This part carries everything inside a pump controller that stands on a rack shelf. Sizes are in mm from the case's rear left bottom corner, seen from behind: x right, y inwards, z up.
- Power supply: four M4 threads, 50 × 150, centred (72.5, 247.5).
- Heat sink: four M3 threads, 44 × 210, centred (164, 197).
- Three boards on M4 posts, 124 × 59, centred x 72.5, y 135, 209, 283.
- Filter: M4 at (40, 92), (104, 92).
- Connector board, underside z 8: M3 at (14.5, 13), (59.5, 13), (184.5, 13), (14.5, 57), (119.5, 57), (184.5, 57).
- Earth lugs, M4: (17, 76), (85, 122), (130, 75), (112, 126).
- End panels, inner faces y 1.5 and 358.5, flanges from x 3.4 to 195.6: M3 through both sides, y 14 and 346, z 26 and 42; rear also x 189.2, z 12.
- Cover, inside x 0.8 to 198.2: M3 both sides, y 50, 210, 310, z 42; air outlets from z 56; hems at both ends, folded in to x 2.4 and 196.6, reach y 4.9 and 355.1, and the side walls must stop short of them.
- Shelf: M4, 150 × 310, centred (99.5, 180); nothing below z 0.
- Contents 4 kg; indoors; 1,000 a year.

Everything bolts to one floor, so I make a tray from a single 2 mm galvanised sheet, turret punched and bent. The zinc needs no paint, and earth lugs seat on bare metal.

The side walls rise to 50 mm. That takes the panel and cover screws at z 42 and stays below the air outlets at z 56. Lips 8 mm high stiffen both ends and back the panels, and a small ear at the rear takes the extra panel screw.

Nothing may hang below the floor. The supply therefore sits on four embosses 4.4 mm high, which hide an M4 pan head and spring washer (3.1 + 0.9 = 4.0 mm). The heat sink's holes are countersunk from below, and the panel screws' holes from outside, so the cover slides past them.

Cover, shelf and ear threads are tapped in drawn collars. These add 1 mm to the sheet, so M4 gets 3 / 0.7 = 4.3 turns. The other holes take press-in studs and standoffs.

CAD program (build123d, mm):

```python
"""Chassis."""

from build123d import *

WIDTH = 199
DEPTH = 360
COVER_T = 0.8
HEM = 3.4
CHASSIS_T, CHASSIS_R, WALL_H, LIP_H = 2, 1.6, 50, 8
PANEL_T = 1.5
CASE_PLAY = 0.3
END_PLAY = 1.2
WALL = COVER_T + CASE_PLAY
FIXING_PITCH = (150, 310)  # M4 threads in the floor for a shelf or feet; screws reach in 5 at most
FLANGE_SCREW_Y, FLANGE_SCREW_Z = 14, (26, 42)
COVER_SCREWS = [(y, 42) for y in (50, DEPTH / 2 + 30, DEPTH - 50)]
M3_LOOSE = 4
M4_CLEAR = 4.3
CLINCH_HOLE = 4.2
M3_SINK = 6.7
CHASSIS_COLLAR_H = 1
EAR_SCREW = (189.2, 12)
SUPPLY = (72.5, 247.5)
SUPPLY_PITCH = (50, 150)
EMBOSS_D = 14
EMBOSS_H = 4.4
FILTER = (72, 92)
FILTER_PITCH = 64
EARTH_STUDS = [(17, 76), (85, 122), (130, 75), (112, 126)]
SINK = (164, 197)
SINK_FEET = (44, 210)
CARD_Y = (135, 209, 283)
CARD_PITCH = (124, 59)
INTERFACE = (WIDTH / 2, 35)
INTERFACE_PITCH = (170, 44)
BAR_PITCH = 65
UP = (Align.CENTER, Align.CENTER, Align.MIN)
DOWN = (Align.CENTER, Align.CENTER, Align.MAX)
CUT = Mode.SUBTRACT


def grid(dx, dy, nx=2, ny=2, at=(0, 0)):
    return [(at[0] + dx * (i - (nx - 1) / 2), at[1] + dy * (j - (ny - 1) / 2)) for i in range(nx) for j in range(ny)]


def row(pitch, count=2, at=(0, 0)):
    return grid(pitch, 0, count, 1, at)


def shifted(places, by):
    return [(x + by[0], y + by[1]) for x, y in places]


FLANGE_SCREWS = [(y, z) for y in (FLANGE_SCREW_Y, DEPTH - FLANGE_SCREW_Y) for z in FLANGE_SCREW_Z]
SUPPLY_SCREWS = grid(*SUPPLY_PITCH, at=SUPPLY)
FILTER_STUDS = row(FILTER_PITCH, at=FILTER)
FIXINGS = grid(*FIXING_PITCH, at=(WIDTH / 2, DEPTH / 2))
CARD_STUDS = [p for y in CARD_Y for p in grid(*CARD_PITCH, at=(SUPPLY[0], y))]
INTERFACE_HOLES = grid(*INTERFACE_PITCH) + [(-40, -INTERFACE_PITCH[1] / 2), (INTERFACE_PITCH[0] / 2 - BAR_PITCH, INTERFACE_PITCH[1] / 2)]
INTERFACE_POSTS = shifted(INTERFACE_HOLES, INTERFACE)


def folded(t, r, *middle):
    """Section of a sheet of thickness t, bent square to the inner radius r along its middle line."""
    points = [Vector(p) for p in middle]
    ways = [(b - a).normalized() for a, b in zip(points, points[1:])]
    halves = [Vector(-way.Y, way.X) * t / 2 for way in ways]
    mitres = [a + b for a, b in zip([Vector()] + halves, halves + [Vector()])]
    with BuildSketch() as section:
        Polygon(*[p - m for p, m in zip(points, mitres)], *[p + m for p, m in zip(points, mitres)][::-1], align=None)
        for corner, a, b in zip(points[1:], ways, ways[1:]):
            for side, radius in ((t / 2, r), (-t / 2, r + t)):
                fillet(section.vertices().sort_by_distance(corner + (b - a) * side)[0], radius)
    return section.sketch


def rear(x=0, z=0, out=0):
    return Location((x, -out, z), (90, 0, 0))


def below(x, y, z=0):
    return Location((x, y, z), (180, 0, 0))


def sides(places, inset=0):
    return [Location((x, y, z), (0, turn, 0)) for x, turn in ((inset, -90), (WIDTH - inset, 90)) for y, z in places]


t, start = CHASSIS_T, PANEL_T + HEM + END_PLAY
wall, lip, side = WALL + t / 2, PANEL_T + t / 2, WALL + t + CHASSIS_R + 1.1
with BuildPart() as chassis:
    with BuildSketch(Plane.XZ.offset(-start)):
        add(folded(t, CHASSIS_R, (wall, WALL_H), (wall, t / 2), (WIDTH - wall, t / 2), (WIDTH - wall, WALL_H)))
    extrude(amount=2 * start - DEPTH)
    with BuildSketch(Plane.YZ.offset(side)):
        add(folded(t, CHASSIS_R, (lip, LIP_H), (lip, t / 2), (DEPTH - lip, t / 2), (DEPTH - lip, LIP_H)))
    extrude(amount=WIDTH - 2 * side)
    with BuildSketch(Plane.XZ.offset(-PANEL_T)):  # ear for the rear panel
        with Locations(EAR_SCREW):
            Rectangle(8, 9)
    extrude(amount=-t)
    for z, mode in ((t, Mode.ADD), (0, CUT)):  # embosses sink the supply's screw heads
        with Locations(*[(x, y, z) for x, y in SUPPLY_SCREWS]):
            Cone(EMBOSS_D / 2 + EMBOSS_H, EMBOSS_D / 2, EMBOSS_H, align=UP, mode=mode)
    for places, d in ((SUPPLY_SCREWS, M4_CLEAR), (CARD_STUDS + FILTER_STUDS + EARTH_STUDS, 4), (INTERFACE_POSTS, CLINCH_HOLE)):
        with Locations(*places):
            Hole(d / 2)
    with Locations(*[below(*p) for p in grid(*SINK_FEET, at=SINK)], *sides(FLANGE_SCREWS, WALL)):
        Cone(M3_LOOSE / 2, M3_SINK / 2, (M3_SINK - M3_LOOSE) / 2, align=DOWN, mode=CUT)
        Hole(M3_LOOSE / 2, t)
    for d, collars in ((3, [*sides(COVER_SCREWS, WALL + t), rear(*EAR_SCREW, -PANEL_T - t)]), (4, [below(*p, t) for p in FIXINGS])):
        with Locations(*collars):
            Cylinder((d + t) / 2, CHASSIS_COLLAR_H, align=DOWN)
            Cylinder(d / 2, 2 * t, mode=CUT)

result = chassis.part
```
